- A green window in the front of a toy's base, lit from behind; it must glow.
- Datum: the window's lower inner corner, on the outer skin.
- Window: 44.1 mm wide at its foot, 18.5 mm high and open at the top, in a 1.5 mm wall. The wall turns back by 28 degrees at 8.9 mm from the inner edge, and by 45 degrees at 44.8 mm, just past the outer edge.
- Behind the wall there is at least 1.3 mm of room up to two webs: one 10.9 mm from the inner edge, up to 1 mm, and one 41.4 mm from it, up to 15 mm. A tooth on the base's top comes down behind the upper edge, 10.9 mm from the inner edge, to 16.5 mm.
- The base's top comes down level with the window's upper edge and closes it.
- Lamp: 28.9 mm across, 9 mm up, its tip 14 mm behind the skin, with a beam of 120 degrees.
- It goes in by hand from above, and must not be pushed in or pulled out by a child.
- 100,000 a year.

Since the window is open at the top, the panel can drop in and be locked by the base's top, with no screw or cement. It is moulded in clear green polystyrene and gated on its lower flange, where the wall hides the mark.

The visible part fills the window with 0.1 mm of play and lies 0.2 mm below the skin, so that scatter leaves no edge standing proud. Behind it a flange 1.1 mm thick reaches 1.3 mm past the window at the foot and both sides. The wall stops it going outward and the webs and the tooth stop it going inward. The panel follows the wall's 28 degree fold in one piece, and its outer flange follows the 45 degree corner.

Two rounded ribs stand 0.6 mm proud on the back, clear of the webs. The lamp's beam is about 20 mm in radius where it meets the panel, so the 9 mm beyond the fold glow more weakly. So do the last 3 mm at the outer edge, which lie in the taller web's shadow. I accept that for a single lamp.

CAD program (FreeCAD, mm):

```python
"""Left light panel. The origin is on the floor under the middle of the toy; x runs outward, y to the back and z up.
The brief's datum, the window's lower inner corner, lies at (18.1, -33.3, 26)."""

import math
import FreeCAD as App
import Part
from FreeCAD import Vector

WALL = 1.5
DRAFT = 1.0  # degrees
FAR = 300.0
BASE_Z = 18.0
SPLIT_Z = 44.5
BASE_X, FRONT_Y, CREASE_X, CORNER = 68.0, -38.5, 27.0, 5.0
TAIL = (43.0, 46.0)  # the base's back bows out
NOSE_SIDE = (14.0, -31.5)
CHINE_Z, CHINES = 24.0, (4.5, 4.5, 4.5, 4.5, 4.0, 2.0, 0.5)  # top of the chamfer round the base's bottom, and how far inside the rim each side ends at its foot
PANEL_X, PANEL_Z, PANEL_RIBS = (18.0, 62.3), 26.0, (40.7, 52.0)
PANEL_SUNK, PANEL_BACK, PANEL_FLANGE = 0.2, 2.7, 1.3


def tan(degrees):
    return math.tan(math.radians(degrees))


def trimmed(shape, *planes):
    """What lies behind all of these planes."""
    for point, normal in planes:
        front = Part.makeBox(4 * FAR, 4 * FAR, 4 * FAR, Vector(-2 * FAR, -2 * FAR, 0))
        front.Placement = App.Placement(point, App.Rotation(Vector(0, 0, 1), normal))
        shape = shape.cut(front)
    return shape


def post(start, end, d):
    """A round post that is d across."""
    start, way = Vector(*start), Vector(*end) - Vector(*start)
    solid = Part.makeCylinder(d / 2, way.Length)
    solid.Placement = App.Placement(start, App.Rotation(Vector(0, 0, 1), way))
    return solid


def block(x0, x1, y0, y1, z0, z1):
    return Part.makeBox(x1 - x0, y1 - y0, z1 - z0, Vector(x0, y0, z0))


def facet(a, b, c, inside, inset):
    """The plane through three corners, looking away from a point inside, as a point and a normal."""
    normal = (b - a).cross(c - a).normalize()
    normal = normal * math.copysign(1, normal.dot(a - inside))
    return a - normal * inset, normal


RIM = (NOSE_SIDE, (CREASE_X, FRONT_Y), (BASE_X - CORNER, FRONT_Y), (BASE_X, FRONT_Y + CORNER), (BASE_X, -FRONT_Y - CORNER), (BASE_X - CORNER, -FRONT_Y), TAIL, (0, TAIL[1]))
CHINE_IN = (SPLIT_Z - CHINE_Z) * tan(DRAFT)


def sides(z0, in0, z1, ins, inset):
    """A facet along each edge of the rim on the +x side; it lies in0 inside the rim at height z0, and its one of ins at z1."""
    for start, end, in1 in zip(RIM, RIM[1:], ins):
        a, b = Vector(*start), Vector(*end)
        way = Vector(0, 0, 1).cross(b - a).normalize()
        low, high = way * in0 + Vector(0, 0, z0), way * in1 + Vector(0, 0, z1)
        yield facet(a + low, b + low, a + high, Vector(BASE_X / 2, 0, SPLIT_Z), inset)


def base_wing(inset):
    return trimmed(
        block(0, FAR, -FAR, FAR, BASE_Z + inset, SPLIT_Z + inset),
        *sides(SPLIT_Z, 0, CHINE_Z, [CHINE_IN] * len(CHINES), inset),
        *sides(CHINE_Z, CHINE_IN, BASE_Z, CHINES, inset),
    )


def rib(x0, x1, y0, y1, z0, z1, taper=0.6):
    """A block that has this plan at z0 and widens toward z1 by its draft."""
    wires = []
    for z, g in ((z0, 0), (z1, (z1 - z0) * tan(taper))):
        wires.append(Part.makePolygon([
            Vector(x0 - g, y0 - g, z),
            Vector(x1 + g, y0 - g, z),
            Vector(x1 + g, y1 + g, z),
            Vector(x0 - g, y1 + g, z),
            Vector(x0 - g, y0 - g, z),
        ]))
    return Part.makeLoft(wires, True, True)


def window(grow, top):
    """The light window on the +x side."""
    return rib(PANEL_X[0] - grow + 0.1, PANEL_X[1] + grow - 0.1, FRONT_Y - 5, FRONT_Y + 10, PANEL_Z - grow, top)


def panel():
    top = SPLIT_Z - 0.1
    lens = base_wing(PANEL_SUNK).common(window(-0.1, top))
    lens = lens.fuse(base_wing(WALL + 0.1).common(window(PANEL_FLANGE, top))).removeSplitter()
    hollow = base_wing(PANEL_BACK)
    for x in PANEL_RIBS:
        hollow = hollow.cut(post((x, FRONT_Y + PANEL_BACK - 0.3, PANEL_Z + 1), (x, FRONT_Y + PANEL_BACK - 0.6, top + 1), 2.4))
    return lens.cut(hollow).removeSplitter()


result = panel()
Part.show(result)
```
